A toy puppy needs two glossy blue eyes that catch the light on the shelf. They are fitted from the front into a moulded face.
- Datum: the centre of the seat's rim, with x running straight back into the head.
- Seat: 5.5 mm across at the rim, narrowing at 45° to 3.7 mm at a depth of 0.94 mm. Its axis points 23° outward from straight ahead.
- Behind it, a hole 1.88 mm wide runs back along x, not along the seat's axis, to 4.4 mm from the rim's centre.
- The right seat is the mirror image of the left. One piece should serve both, and it must not be possible to fit it looking the wrong way.
- Indoor use; fingers will rub it. 600,000 a year.

Gloss and depth come from the material: tinted acrylic, moulded against a polished cavity, with no paint to rub off. The front is a dome 5.4 mm across and 1.3 mm high.

The back is a 45 degree cone, 0.9 mm deep, that centres the eye in its seat with 0.04 mm all round for glue. A stem 1.8 mm thick reaches 2.8 mm back. It follows the hole, so it stands 23 degrees off the eye's own axis. That angle sets the gaze: turned wrongly, the cone doesn't sit down in its seat.

Above and below its middle the eye is the same. Turned half round about the stem it becomes its own mirror image, so the left eye is also the right one and a single cavity shape makes both.

The part in build123d (millimetres):

```python
"""Eye."""

import math
from build123d import *

EYE_YAW = 23
EYE_D = 5.4
EYE_DOME = 1.3
EYE_BACK = 0.9
STEM_D, STEM_L = 1.8, 2.8
LOW = (Align.CENTER, Align.CENTER, Align.MIN)


def rod(places, d, start, end, taper=0, mode=Mode.ADD, plane=Plane.XY):
    """Round posts or holes in the open part, from start to end along the plane's normal; d at the start."""
    with BuildSketch(plane.offset(start)) as rounds:
        with Locations(*places):
            Circle(d / 2)
    extrude(rounds.sketch, end - start, taper=taper, mode=mode)


def eye_back(play=0):
    """The eye's conical back and its stem, for a left eye at the origin."""
    with BuildPart(mode=Mode.PRIVATE) as back:
        with Locations(Plane((0, 0, 0), (0, 0, 1), (math.cos(math.radians(EYE_YAW)), math.sin(math.radians(EYE_YAW)), 0))):
            Cone(EYE_D / 2 + play, EYE_D / 2 - EYE_BACK + play, EYE_BACK + play, align=LOW)
        rod([(0, 0)], STEM_D + 2 * play, 0.6, STEM_L + 40 * play, plane=Plane.YZ)
    return back.part


sight = Plane((0, 0, 0), (0, 0, 1), (math.sin(math.radians(EYE_YAW)), -math.cos(math.radians(EYE_YAW)), 0))
with BuildPart() as eye:
    with BuildSketch(sight):
        with BuildLine():
            dome = TangentArc((0, EYE_DOME), (EYE_D / 2, 0), tangent=(1, 0))
            Polyline(dome @ 1, (0, 0), dome @ 0)
        make_face()
    revolve(axis=Axis((0, 0, 0), sight.y_dir))
    add(eye_back())

result = eye.part
```
